Four of these hang a camera stabiliser under a quadcopter and keep propeller vibration out of the picture. Each joins two parallel aluminium plates, 2 mm thick, whose facing sides are 13 mm apart. Both plates have a 9 mm hole on your axis, with 0.5 mm chamfers on each side. The damper must go in by hand, without fasteners, and hold by itself.

Room: a circuit board's corner comes to 10.4 mm from your axis between the plates. Beyond the outer faces there is 10 mm on the aircraft side and about 5 mm on the camera side, where a tray swings past.

The four share 0.28 kg: 0.7 N each at rest, and 7 N of pull in a 10 g landing. They live in sun and open air. At 1,500 stabilisers a year that makes 6,000 dampers.

Sun and ozone point to EPDM, and isolation to a soft grade, 45 Shore A.

The piece is a hollow barrel, 21 mm long and 17 mm across, which leaves 1.9 mm to the board's corner. Inside, a 6 mm bore opens to 12 mm, so the barrel's wall is 2.5 mm and can flex in every direction.

At each end a 9 mm neck fills the plate's hole, and a 14.5 mm flange, 2 mm thick, holds behind it. The bore runs through, so the flange can be squeezed to pass the hole. The neck's roots have R0.5 to lie in the plate's chamfers and to keep a tear from starting.

It is transfer moulded in two halves that meet on a plane through the axis, over a pin. The bore must stretch from 6 to 12 mm as the pin is stripped, which soft rubber allows. Pull-out at 7 N has to be tested.

The model, in build123d:

```python
"""Damper."""

from build123d import *

SHEET = 2
DAMPER_H, DAMPER_D, DAMPER_BORE = 21, 17, 6
FLANGE_D, FLANGE_T, NECK_D = 14.5, 2, 9
COLLAR_D, SHOULDER_D, BARREL_H = 13, 14.8, 6
HOLLOW_D = 12
NECK_R = 0.5


def turned(profile):
    """The half section (radius, height) of a round piece."""
    with BuildSketch(Plane.XZ) as section:
        Polygon(*profile, align=None)
    return section.sketch


def mirrored(half):
    """The lower half of the damper's section, and its image above the middle."""
    return half + [(r, DAMPER_H - z) for r, z in reversed(half)]


def damper_skin():
    seat, barrel = FLANGE_T + SHEET, (DAMPER_H - BARREL_H) / 2
    side = [(FLANGE_D / 2, 0), (FLANGE_D / 2, FLANGE_T), (NECK_D / 2, FLANGE_T), (NECK_D / 2, seat), (COLLAR_D / 2, seat),
            (SHOULDER_D / 2, seat + 1.5), (SHOULDER_D / 2, barrel - 0.5), (DAMPER_D / 2, barrel)]
    with BuildSketch(Plane.XZ) as section:
        Polygon((0, 0), *mirrored(side), (0, DAMPER_H), align=None)
        fillet(section.vertices().group_by(Axis.X)[-1], 0.8)
        fillet([v for v in section.vertices() if v.X > 0 and abs(v.Y - DAMPER_H / 2) > DAMPER_H / 2 - 0.01], 0.5)
        fillet([v for v in section.vertices() if abs(v.X - NECK_D / 2) < 0.01], NECK_R)
    return section.sketch


def damper_hollow(reach=0):
    """The room inside; reach runs its bore on past both ends."""
    barrel = (DAMPER_H - BARREL_H) / 2
    side = [(0, -reach), (DAMPER_BORE / 2, -reach), (DAMPER_BORE / 2, barrel - 2), (HOLLOW_D / 2, barrel + 1)]
    return turned(mirrored(side))


with BuildPart() as damper:
    revolve(damper_skin(), Axis.Z)
    revolve(damper_hollow(), Axis.Z, mode=Mode.SUBTRACT)

result = damper.part
```
